At each end of its stroke a small motor-driven slide must press a microswitch, and we need to set the exact point during assembly. Design the piece that does the pressing.

It stands on the slide's flat top and is held by an M2 x 10 screw in a tapped hole 4.6 mm deep. Take that screw's axis as datum. The switch's plastic plunger, 1.6 mm in diameter, points along the travel. Its centre line runs 5.4 mm above the slide's top and 0.5 mm to one side of the screw. The switch should trip with your contact face 2.5 mm from the screw, adjustable by at least 0.4 mm each way. The plunger pushes back with up to 2 N. Keep within 4 mm of the screw's axis.

The setting must not shift as the screw is tightened. Each instrument has two, so we need 6,000 a year.

An eccentric gives fine adjustment with a single screw and no slots. I take 5 mm brass rod and drill it 0.5 mm off centre. Turning it moves the contact face about half a millimetre either way, and the thinnest wall beside the 2.1 mm hole is still 0.95 mm.

The height is 6.5 mm. The plunger touches between 4.6 and 6.2 mm above the slide, so it stays on the cam, and a 10 mm screw keeps 3.5 mm of thread in the slide.

Tightening the screw would tend to drag the cam round. A 1.5 mm cross hole at mid-height, on the thick side, takes a tommy bar that holds it still.

The round outside is the rod as drawn, so the part is only sawn, drilled twice and tumbled. Brass C360 suits that and runs kindly against a plastic plunger.

The part in CadQuery (millimetres):

```python
"""Trip cam. The origin is on the rod's axis, at the foot; the screw's axis, the brief's datum, is at y = -0.5. At mid-setting the slide travels along x."""

import cadquery as cq

CAM_D, CAM_H, CAM_HOLE_D, CAM_THROW, TOMMY_D = 5, 6.5, 2.1, 0.5, 1.5  # eccentrics set where each switch trips; a tommy bar holds them for clamping

cam = (
    cq.Workplane("XY")
    .circle(CAM_D / 2)
    .extrude(CAM_H)
    .faces(">Z")
    .workplane()
    .center(0, -CAM_THROW)
    .hole(CAM_HOLE_D)
)
tommy = (
    cq.Workplane("XZ")
    .center(0, CAM_H / 2)
    .circle(TOMMY_D / 2)
    .extrude(-CAM_D)
)

result = cam.cut(tommy)
```
